This is the upper plate of a robot's base. It joins two castors and a mast to six pillars below. Its underside is 70 mm above the floor; x and y run from the mast's axis, y to the rear.

Pillars, 10 mm across with M5 threads: (±68, -50), (±68, 24), (±56, 121). Castors, M8 stems with 36 mm heads and 22 mm of trail, from below: (±117, 106). Mast rods, 10 mm with M5 threads, on top: (±46, ±22). Cover stays, 8 mm with M4 threads, on top: (±67, 92) and (±67, 123).

A circuit board below, x ±55 and y -69 to -31, must lift out upward. So must the screws of two side boards, whose nearest row is at x ±79 between y -28 and 50. Leads rise within x ±40 behind y 112. Motors fill this level ahead of y -71. A castor can push up with 53 N, and the mast brings 14 N m. Indoors, 150 a year.

Everything this plate joins is flat and bolted, so one laser-cut steel sheet does it, with all the holes cut in the same run. It is deburred and zinc-plated.

Bending settles the thickness. A castor swung outward puts 53 N 72 mm beyond the stay holes: 3,816 N mm over 61 mm of sheet, or 42 MPa at 3 mm. The mast puts about 100 N on a front pillar, 20 mm from the root of a 17 mm ear: 78 MPa, still low for mild steel.

The outline follows what must stay open. A notch in front, x ±58 back to y -30, frees the middle board, and two ears beside it reach the front pillars. The sides stop at x 75, just inside the side boards' screws. Behind them, wings widen to x ±137, so that each castor's 36 mm head seats fully. A 12 mm radius joins side and wing, so the side runs straight to y 52 and clears every screw head by at least 1.15 mm. With the sides at x 76 and a 20 mm radius, the curve would start at y 47 and reach 0.15 mm over the 5.7 mm head of the board screw at y 50, which would catch when lifted straight. The other heads would clear the side by at most 0.15 mm, less than the 0.25 mm that the plate can shift in its pillar holes. A second notch, x ±47 behind y 110, lets the leads up. The holes are clearance size, 5.5, 8.4 and 4.5 mm.

The model, in CadQuery:

```python
"""Deck."""

import cadquery as cq

SIDES = 1, -1  # the robot's left and right; its front is -y
CLEAR = {2: 2.4, 3: 3.4, 4: 4.5, 5: 5.5, 8: 8.4}
PLATE_T = 3
CASTORS = [(s * 117, 106) for s in SIDES]
DECK_PLAN = (58, -30, 4), (58, -58, 3), (75, -58, 6), (75, 60, 12), (137, 86, 12), (137, 130, 16), (47, 130, 4), (47, 110, 6)
PILLARS = [(s * x, y) for s in SIDES for x, y in ((68, -50), (68, 24), (56, 121))]
POST_X = 46
POST_Y = 22
POSTS = [(s * POST_X, y) for s in SIDES for y in (-POST_Y, POST_Y)]
COVER_STAYS = [(s * 67, y) for s in SIDES for y in (92, 123)]


def symmetric(half, thickness):
    """A plate from the right half of its outline, as (x, y, corner radius)."""
    points = [*half, *[(-x, y, r) for x, y, r in half[::-1]]]
    plate = cq.Workplane("XY").polyline([p[:2] for p in points]).close().extrude(thickness)
    for x, y, r in points:
        corner = cq.selectors.NearestToPointSelector((x, y, thickness / 2))
        plate = plate.edges("|Z").edges(corner).fillet(r)
    return plate


deck = symmetric(DECK_PLAN, PLATE_T)
for d, spots in (CLEAR[5], PILLARS + POSTS), (CLEAR[8], CASTORS), (CLEAR[4], COVER_STAYS):
    deck = deck.faces(">Z").workplane(origin=(0, 0, 0)).pushPoints(spots).hole(d)

result = deck
```
